This piece closes the front end of a long slide housing on a filling machine and holds up the front of its cover. Datum: the middle of the lower edge of the housing's end face.

The housing is 120 wide and has M4 threads at ±43 across, 10 up. Its side walls stop at 47, so the cover rests on nothing between the two ends. The cover is 120 wide and 500 long and weighs 0.5 kg. Its top lies at 64 and its underside at 61.5, with a bead 8 wide along each edge that reaches down to 57. It has M3 threads in its end at (±56, 60.5), and 4.5 holes from above at ±43, 5 behind the end.

A fence stands 15 in front of the end face. Spills and daily wiping are normal. 200 a year.

The cover must be held at its end and kept level, since the side walls don't touch it. I mill plate and ledge from one piece of 6061-T6 and anodise it against wiping water.

The plate is 120 × 64, the housing's full outline, and 10 thick. That sinks the M4 heads by 4.4 and stays inside the 15 mm before the fence. The top corners have a 2 mm radius.

On the inside a ledge 100 wide, 8 high and 10 deep has its top at 61.5, right under the cover. The beads leave 104 between them, so the ledge has 2 clear on each side. Two M4 threads through it, 5 from the plate, take the cover's screws from above. Two 3.4 holes at (±56, 60.5) let M3 screws pull the cover's end against the plate. The load is only half the cover, 2.5 N.

The model, in CadQuery:

```python
"""Y front plate. Its ledge carries the cover."""

import cadquery as cq

Y_W = 120
Y_H = 64
Y_PLATE_T = 10
Y_LEDGE = 10
Y_COVER_T = 2.5
Y_END_SCREW, Y_COVER_SCREW, Y_TOP_SCREW = (43, 10), (56, 60.5), (43, 5)
CLEAR = {3: 3.4, 4: 4.5, 5: 5.5, 6: 6.6, 8: 9}
SINK = {3: 6.5, 4: 8, 5: 10, 6: 11}
SIDES = (-1, 1)


def y_end(thickness):
    """An end plate from z = 0 outward, with its screw holes."""
    return (
        cq.Workplane("XY")
        .box(Y_W, Y_H, thickness, centered=(True, False, False))
        .edges("|Z and >Y")
        .fillet(2)
        .faces(">Z")
        .workplane(origin=(0, 0, 0))
        .pushPoints([(s * Y_END_SCREW[0], Y_END_SCREW[1]) for s in SIDES])
        .cboreHole(CLEAR[4], SINK[4], 4.4)
        .faces(">Z")
        .workplane(origin=(0, 0, 0))
        .pushPoints([(s * Y_COVER_SCREW[0], Y_COVER_SCREW[1]) for s in SIDES])
        .hole(CLEAR[3])
    )


top = Y_H - Y_COVER_T
ledge = (
    cq.Workplane("XY", origin=(0, top - 8, -Y_LEDGE))
    .box(Y_W - 20, 8, Y_LEDGE, centered=(True, False, False))
    .faces(">Y")
    .workplane(origin=(0, top, -Y_TOP_SCREW[1]))
    .pushPoints([(s * Y_TOP_SCREW[0], 0) for s in SIDES])
    .hole(4)
)

result = y_end(Y_PLATE_T).union(ledge)
```
